A linear actuator that lifts a polishing head hangs from a frame rail by a 10 mm cross pin. Design the lug that holds one end of that pin; two face each other, so we need 240 a year.

Take the pin's axis as datum. The rail is a 25 mm square steel tube with corner radii of 3. It runs parallel to the pin, and its underside is 44 above the axis. The actuator's eye is 20 wide, and the lug's inner face stands 10.5 from the eye's middle. The actuator's case widens 16 below the axis and must stay free as it swings by a degree or two.

The actuator can push or pull with 2,700 N, half of it on each lug. The place is dry, above the spray.

Each lug carries 1,350 N in one plane, so a flat plate will do: 5 mm S235, laser-cut and welded to the rail.

The top is 19 wide, which is the flat that the tube's corner radii leave, so the weld sits on flat metal. There the stress is 1,350/(19 × 5) = 14 MPa. Towards the pin the lug widens to almost 26. Beside the hole that leaves about 79 mm², or 17 MPa, and the pin presses on its hole with 1,350/(10 × 5) = 27 MPa. All are far below the steel's yield of 235.

The lower end stops 14 below the axis, 2 short of the actuator's case, with corners of radius 11.

Welding pulls plates out of line, and a pin through two holes that don't line up binds. The hole is therefore cut first at 9.5, not at the finished 10 that the program draws, and reamed to 10 through both lugs together after welding.

The part in build123d (millimetres):

```python
"""Clevis lug."""

from build123d import *

FAR = 1200
TUBE = 25
RAIL_Z = 699
RAIL_TOP = RAIL_Z + TUBE
CLEVIS_Z = 680
CLEVIS_T = 5
CLEVIS_D = 10


def rounded(points):
    """A face through corners (x, y) or (x, y, radius)."""
    face = Face(Wire.make_polygon([(p[0], p[1], 0) for p in points]))
    for p in points:
        if len(p) > 2:
            face = face.fillet_2d(p[2], [face.vertices().sort_by_distance((p[0], p[1], 0))[0]])
    return face if face.normal_at().Z > 0 else -face


def upright(face, z0=-FAR, z1=FAR):
    """A plan view, drawn out from z0 to z1."""
    return Solid.extrude(Plane.XY.offset(z0) * face, (0, 0, z1 - z0))


def drill(d, places, depth=None):
    with Locations(*places):
        Hole(d / 2, depth)


with BuildPart() as lug:
    add(upright(rounded([(-9.5, RAIL_TOP - CLEVIS_Z), (-14, -14, 11), (14, -14, 11), (9.5, RAIL_TOP - CLEVIS_Z)]), -CLEVIS_T / 2, CLEVIS_T / 2))
    drill(CLEVIS_D, [(0, 0)])

result = lug.part
```
